Design the column that backs each of the folder's two stands; 200 a year, for unheated shops. Coordinates: x from the machine's middle, y rearward from the bend line, z from the floor.

The stand is 50 mm wide (x = 1,590 to 1,640) and its back is at y = 178. The column rests on a foot arm of the same width at z = 200. On the stand's back, leads are clipped from z = 905 up.

A fold cylinder at x = 1,699 pushes with 19.6 kN. Its bracket has two cheeks, which lap the column's sides from y = 268 to its back at 358, between z = 673 and 873.

A hose sleeve of 76 mm crosses at y = 234, z = 620. M5 screws enter the sides at y/z 208/370, 315/420 and 315/275 (clips) and 316/553 and 316/657 (main switch, right end only), and the back at z = 565 and 655 (stop button, left end only).

The cylinder pushes 84 mm to one side of this column, so it twists and bends it. A closed section resists both, and rectangular tube comes ready made: 180 x 50 x 5 mm in S355, sawn 686 mm long. It reaches from the stand to the rear edge of the bracket's cheeks and is as wide as stand and foot arm. Its top, at z = 886, is 13 mm above the bracket's cheeks and stays under the leads.

The weakest section is at the hose opening, 76.4 mm in both side walls, which gives the sleeve 0.2 mm all round. If the whole force bent the tube sideways there, the stress would be 19,600 x 84 / 21,700 = 76 MPa.

The 5 mm wall gives each M5 screw a thread as long as its diameter. The side holes go through both walls, and every column gets the holes for main switch and stop button. One part therefore serves left and right.

The model, in OpenSCAD:

```openscad
// Buttress. Backs the stand from the foot arm up to z = 886, and takes the fold cylinder's thrust.
// The origin is the middle of the tube's lower end: x = 1,615 (left column: -1,615), y = 268, z = 200 in the machine.

$fn = 96;
eps = 0.01;

// Rotations that turn +z to the drilling direction
RIGHT = [0, 90, 0];
FRONT = [90, 0, 0];

STAND_W = 50;
STAND_D = 120;
STAND_FRONT = 58;
BUTTRESS_D = 180;
BUTTRESS_WALL = 5;
BUTTRESS_TOP = 886;
STAND_REAR = STAND_FRONT + STAND_D;
BUTTRESS_Y = STAND_REAR + BUTTRESS_D / 2;
WELD_GAP = 0.4;
FOOT = 50;
ARM_Z = 175;
STAND_Z = ARM_Z + FOOT / 2;
HOSE_HOLE = [234, 620];
SLEEVE_D = 76;
BUTTRESS_CLIP = [208, 370];
FEED_CLIPS = [[315, 420], [315, 275]];
MAIN_SWITCH_AT = [316, 605];
MAIN_SWITCH_HOLES = [-52, 52];
REAR_STOP_Z = 610;
REAR_STOP_HOLES = [-45, 45];

screws = [
    BUTTRESS_CLIP,
    each FEED_CLIPS,
    for (z = MAIN_SWITCH_HOLES) MAIN_SWITCH_AT + [0, z]
];

module centred(w, h, r) {
    offset(r = r) square([w - 2 * r, h - 2 * r], center = true);
}

module box_section(w, h, wall) {
    difference() {
        centred(w, h, 2 * wall);
        centred(w - 2 * wall, h - 2 * wall, wall);
    }
}

// Holes from the places
module drill(places, along, d, depth) {
    for (place = places)
        translate(place) rotate(along) translate([0, 0, -eps])
            cylinder(d = d, h = depth + 2 * eps);
}

// Places on the left side, from (y, z) of the machine
function on_side(places) =
    [for (p = places) [-STAND_W / 2, p[0] - BUTTRESS_Y, p[1] - STAND_Z]];

difference() {
    linear_extrude(BUTTRESS_TOP - STAND_Z)
        box_section(STAND_W, BUTTRESS_D, BUTTRESS_WALL);

    drill(on_side([HOSE_HOLE]), RIGHT, SLEEVE_D + WELD_GAP, STAND_W);
    drill(on_side(screws), RIGHT, 5, STAND_W);
    drill([for (z = REAR_STOP_HOLES) [0, BUTTRESS_D / 2, REAR_STOP_Z + z - STAND_Z]],
          FRONT, 5, BUTTRESS_WALL);
}
```
